- Two sheet half shells form a standing drum round a robot's base. This part joins their ends at the front seam, near the top.
- Datum: the drum's axis and the floor.
- Shells: inner radius 277 mm, 2 mm thick, upper edge at 320 mm. The seam is 2 mm wide. Each shell has an 8 mm hole, 3.2° from the seam's middle, at a height of 290 mm.
- M6 × 6 button screws go in from outside; nobody can hold a nut inside.
- A turning skirt, inner radius 282 mm, overlaps the drum from 305 mm up and must not be touched.
- Inside, hoses slide on a 5 mm liner, which is cut away 6.7° each side of the seam and down to 258 mm. Nothing may stand out past its face.
- Loads are light: hoses pushing outward.
- Yearly need: 1,200.

With no access for nuts, the strap itself must hold the threads. It lies behind the seam, in the liner's cut-out.

I make it from 4 mm S235, laser cut, rolled to an outer radius of 277 mm so that it lies against both shells, tapped M6 and powder coated. Four millimetres gives four turns of thread, enough for a light cover. It also stays 1 mm below the liner's face, so hoses pass over it. A 6 mm screw through the 2 mm shell ends flush with the strap's inner face.

It spans 12.4°, about 60 mm, and leaves 0.5° to the liner on each side. It reaches from 260 mm up to the shells' top edge at 320 mm. There the skirt runs only 3 mm outside the drum, so that is where the two ends must stay level.

The part in build123d (millimetres):

```python
"""Drum strap."""

import math
from collections import namedtuple
from build123d import *

X = Vector(1, 0, 0)
Z = Vector(0, 0, 1)
ORIGIN = Vector(0, 0, 0)
FOOT_T = 32
RIM_R = 277
DRUM_T = 2
DRUM_SEAM = 305
DRUM_LAP = 15
DRUM_ARC = 147
DRUM_SCREW_Z = 48
DRUM_SCREWS = (-60, 60)
STRAP_T = 4
SEAM_MARGIN = 3
DRUM_SEAM_Z = 290


def facing(at, up, x_dir=None):
    """The plane through a point that looks along up."""
    return Plane(origin=at, z_dir=up, x_dir=x_dir or (X if abs(up.X) < 1e-6 else Z.cross(up) * math.copysign(1, up.X)))


def heading(angle):
    return Vector(math.cos(math.radians(angle)), math.sin(math.radians(angle)), 0)


def outline(points, plane=Plane.XY):
    """A polygon; a third number rounds that corner."""
    with BuildSketch() as sketch:
        with BuildLine():
            Polyline(*[p[:2] for p in points], close=True)
        make_face()
        for p in (p for p in points if len(p) > 2):
            fillet(sketch.vertices().sort_by_distance((*p[:2], 0))[0], p[2])
    return plane * sketch.face()


def sleeve(bore, od, low, high, edge=0.0):
    """Profile of a plain ring or pin, with broken edges."""
    a, b = bore / 2, od / 2
    outer = [(b - edge, low), (b, low + edge), (b, high - edge), (b - edge, high)] if edge else [(b, low), (b, high)]
    return outer + ([(a + edge, high), (a, high - edge), (a, low + edge), (a + edge, low)] if edge and bore else [(a, high), (a, low)])


def rods(points, up, d, length, mode=Mode.SUBTRACT):
    """Cylinders from the points down against up."""
    add([Solid.make_cylinder(d / 2, length, facing(p - up * length, up)) for p in points], mode=mode)


DRUM_TURNS = [s * (DRUM_ARC / 2 + 0.2) for s in (-1, 1)]


def seam_holes(half, heights):
    return [(s * half, z) for s in (-1, 1) for z in heights]


Shell = namedtuple("Shell", "radius arc low high holes t notch", defaults=((), DRUM_T, None))  # holes: heading and height; notch: where both top corners are cut away
DRUM_END = DRUM_ARC / 2 - SEAM_MARGIN
SHELL_HOLE = 8
DRUM = Shell(RIM_R, DRUM_ARC, FOOT_T + 2, DRUM_SEAM + DRUM_LAP, [*((a, DRUM_SCREW_Z) for a in DRUM_SCREWS), *seam_holes(DRUM_END, [DRUM_SEAM_Z])])  # stands on the base


def strap(shell, half, low, high, heights):
    """It lies inside a shell, and has a thread so many degrees to each side."""
    return Shell(shell.radius - STRAP_T, 2 * (half + SEAM_MARGIN), low, high, seam_holes(half, heights), STRAP_T)


DRUM_STRAP = strap(DRUM, DRUM_TURNS[1] - DRUM_END, DRUM_SEAM_Z - 30, DRUM.high, [DRUM_SEAM_Z])
shell = DRUM_STRAP
tapped = True

notch_half, notch_z = shell.notch or (0, shell.high)
with BuildPart() as part:
    for half, low, high in ((shell.arc / 2, shell.low, notch_z), (notch_half, notch_z, shell.high))[: 1 + bool(shell.notch)]:
        way = heading(-half)
        wall = outline(sleeve(2 * shell.radius, 2 * (shell.radius + shell.t), low, high), Plane(origin=ORIGIN, x_dir=way, z_dir=way.cross(Z)))
        revolve(wall, Axis.Z, 2 * half)
    for a, z in shell.holes:
        rods([heading(a) * (shell.radius + 5) + Z * z], heading(a), 6 if tapped else SHELL_HOLE, 10)

result = part.part
```
